- Job: close an access bay in the top of an airplane's left wing. The aileron servo is unplugged there, so the cover must come off now and then.
- Datum: x from the airplane's centre line, y aft from its nose tip.
- Opening in the foam skin: (143, 277), (162, 277), (162, 299), (146, 328), (140, 328), (140, 283). A carbon spar lies just ahead of it, under closed skin.
- Upper wing surface, as leading edge, trailing edge and height over the chord plane: 184, 436.5 and 16.8 mm at x = 133; 235, 364 and 7.8 mm at x = 332. Straight lines between; along the chord a four-digit NACA curve plus a straight taper, which grows from nothing at the leading edge to 1.2 mm at the blunt trailing edge. The heights given are the sum of both, at 30% of the chord.
- Air flows over it at up to 25 m/s. Sun, damp grass, 0 to 40 °C.
- Yearly need: 6,000.

The cover carries almost no load, but it must follow a curved wing and survive being peeled off. A moulded PA6 skin of 0.7 mm does both: it bends without cracking.

It lies on top of the foam, not in a rebate, so the thin wing skin isn't weakened further. Its underside follows the wing 0.1 mm above the surface, and the outer face stands only 0.8 mm proud.

The outline is a six-sided plate, 28 × 80 mm, with 2 mm corners. It overlaps the opening by 3 mm at the sides and rear. In front it runs on for 26 mm over the closed skin above the spar. That gives double-sided tape a broad area at the edge that meets the air, while the narrow rim behind is easy to lift with a fingernail.

CAD program (CadQuery, mm):

```python
"""Bay cover left. x and y are the brief's; z points up, and the wing's chord plane lies at z = 42."""

import math
import cadquery as cq

WING_Z = 42
ROOT_X = 82  # the wing's root
EDGE = 1.2  # half the thickness of a trailing edge
GLUE = 0.1
PANEL = [(ROOT_X, 190, 455, 18.5, 12, WING_Z), (133, 184, 436.5, 16.8, 11, WING_Z), (332, 235, 364, 7.8, 5.1, WING_Z)]
COVER = [(154, 251), (165, 251), (165, 300), (148, 331), (137, 331), (137, 282)]  # cover of the wing bay
SKIN_WALL = 0.7


def fullness(u):
    """An aerofoil's thickness at the share u of its chord, as a share of the greatest (NACA four-digit)."""
    return 10 * (0.2969 * math.sqrt(u) - 0.126 * u - 0.3516 * u ** 2 + 0.2843 * u ** 3 - 0.1036 * u ** 4)


def rise(u, height, edge=EDGE):
    return (height - edge * 0.3) * fullness(u) + edge * u


STATIONS = [(1 - math.cos(k * math.pi / 20)) / (1 - math.cos(0.7 * math.pi)) for k in range(15)]
ROUND = [(u, 1) for u in STATIONS[::-1]] + [(u, -1) for u in STATIONS[1:]]


def foil(points):
    """A section from the trailing edge round the nose and back, closed by the blunt trailing edge."""
    return cq.Wire.assembleEdges([
        cq.Edge.makeSpline(points, parameters=list(range(len(points)))),
        cq.Edge.makeLine(points[-1], points[0]),
    ])


def foil_point(row, u, way, grow=0):
    x, front, back, up, down, z = row
    height = up if way > 0 else down
    if u:
        normal = cq.Vector(0, (rise(u, height) - rise(u + 1e-6, height)) / 1e-6, way * (back - front)).normalized()
    else:
        normal = cq.Vector(0, -1, 0)
    return cq.Vector(x, front + u * (back - front), z + way * rise(u, height)) + normal * grow


def aerofoil(row, grow=0):
    return foil([foil_point(row, u, way, grow) for u, way in ROUND])


def panel_skin(grow=0):
    return cq.Workplane(obj=cq.Solid.makeLoft([aerofoil(r, grow) for r in PANEL], True))


def make_cover_left():
    return (
        cq.Workplane("XY", origin=(0, 0, WING_Z))
        .polyline(COVER).close()
        .extrude(70 - WING_Z)
        .edges("|Z").fillet(2)
        .intersect(panel_skin(GLUE + SKIN_WALL))
        .cut(panel_skin(GLUE))
    )


result = make_cover_left()
```
